An M3 air fitting screws into the top of a small gripper's glass-filled plastic body, and this piece gives it a thread that survives repeated fitting. It sits in the body with its mouth flush with the port face, over a 2.5 mm air passage on the same axis. Two 3.4 mm cross holes, 4 mm below that face and 5.2 mm either side of the axis, limit its width; the bore below starts at 7.8 mm. It sees 4 to 7 bar, the fitting's tightening torque and 5 to 90 °C, and 3,000 are needed a year.

Tightening tries to turn the insert and pull it out, so its outside has to resist both. I turn it from brass C360, which cuts and taps cleanly on the bar, and let the plastic flow round four steps.

A 4.8 mm knurl, 2 mm long, stops rotation. Above it, a 3.8 mm neck leaves 0.5 mm of plastic over the knurl's shoulder. Below it, a 4 mm groove ahead of a 4.4 mm foot gives a second hold against pull-out.

The steps add up to 4.2 mm, about eight turns of M3. The thread runs right through, so air passes straight into the passage. At the cross holes' level the foot leaves 5.2 − 1.7 − 2.2 = 1.3 mm of plastic. Air at 7 bar pushes on the widest step with only 13 N.

CAD program (build123d, mm):

```python
"""Port insert. Its mouth is at z = 0. The knurl holds it against turning, and the neck and groove against pulling out."""

from build123d import *

PORT_D = 3
INSERT_NECK = (3.8, 0.5)  # diameter and length
INSERT_KNURL, INSERT_GROOVE, INSERT_FOOT = (4.8, 2), (4, 0.8), (4.4, 0.9)
INSERT_STEPS = (INSERT_NECK, INSERT_KNURL, INSERT_GROOVE, INSERT_FOOT)
DOWN = (Align.CENTER, Align.CENTER, Align.MAX)

with BuildPart() as insert:
    drop = 0
    for diameter, length in INSERT_STEPS:
        with Locations((0, 0, -drop)):
            Cylinder(diameter / 2, length, align=DOWN)
        drop += length
    Hole(PORT_D / 2)

result = insert.part
```
